- This is the three-legged part of a transformer's magnetic core; a separate bar closes it.
- Excitation: 480 V at 50 Hz on 2,250 turns round the middle leg. Flux density may reach 1.4 T.
- Coil former on the middle leg: bore at least 25.8 x 28.9 mm, height 37.7 mm. Coil and insulation reach 25.1 mm either side of the leg's centre.
- Closing bar: 76.2 mm long, 12.7 mm high, 28.5 mm deep. It lies across all three leg ends and is welded at the two outer sides.
- A flat steel foot is welded underneath: a plate of 74.5 x 33.5 mm, 101.6 mm long over its two screw ears.
- Windings run at about 115 °C; iron loss should stay near 3 W for the whole core.
- Yearly need: 50,000.

At 480 / 2,250 = 0.213 V a turn, 50 Hz and 1.4 T, the middle leg needs about 690 mm² of iron. A leg of 25.4 x 28.5 mm gives 724 mm² gross, enough with 95 % fill. The outer legs and the yoke carry half the flux each way, so they are 12.7 mm wide.

Solid steel would overheat from eddy currents. The stack is made of 0.5 mm M400-50A sheets, stamped and interlocked in the die.

The windows are 12.7 x 38.1 mm. They clear the coil by 0.3 mm a side, and when two Es are stamped facing each other, their joined windows drop out as closing bars of 76.2 x 12.7 mm. Little steel is wasted.

At the top of each outer leg, half of a 1.5 mm deep round notch takes the weld below the surface. The 5.8 mm holes sit in the lower corners, where the diagonal still leaves about 12 mm of iron.

The model, in OpenSCAD:

```openscad
// E stack.

$fn = 96;

LEG = 12.7;
STACK = 28.5;
CORE_W = 6 * LEG;
TONGUE = 2 * LEG;
WINDOW_H = 3 * LEG;
E_H = 4 * LEG;
CORE_HOLE = 5.8;
CORE_R = 0.5;
NOTCH_R = 3.3;  // takes the weld between E and I
NOTCH_DEEP = 1.5;
eps = 0.01;

// Corner holes and weld notches of a lamination.
module core_cuts(hole_y, seam_y) {
    for (side = [-1, 1]) {
        translate([side * (CORE_W - LEG) / 2, hole_y])
            circle(d = CORE_HOLE);
        translate([side * (CORE_W / 2 + NOTCH_R - NOTCH_DEEP), seam_y])
            circle(r = NOTCH_R);
    }
}

// Lamination outline, rounded at the two bottom corners.
module blank() {
    hull() {
        for (side = [-1, 1])
            translate([side * (CORE_W / 2 - CORE_R), CORE_R])
                circle(r = CORE_R);
        translate([-CORE_W / 2, CORE_R])
            square([CORE_W, E_H - CORE_R]);
    }
}

module sheet() {
    difference() {
        blank();
        // Windows, open towards the I
        for (side = [-1, 1])
            translate([side * (TONGUE + LEG) / 2 - LEG / 2, E_H - WINDOW_H])
                square([LEG, WINDOW_H + eps]);
        core_cuts(LEG / 2, E_H);
    }
}

rotate([90, 0, 0])
    linear_extrude(height = STACK, center = true)
        sheet();
```
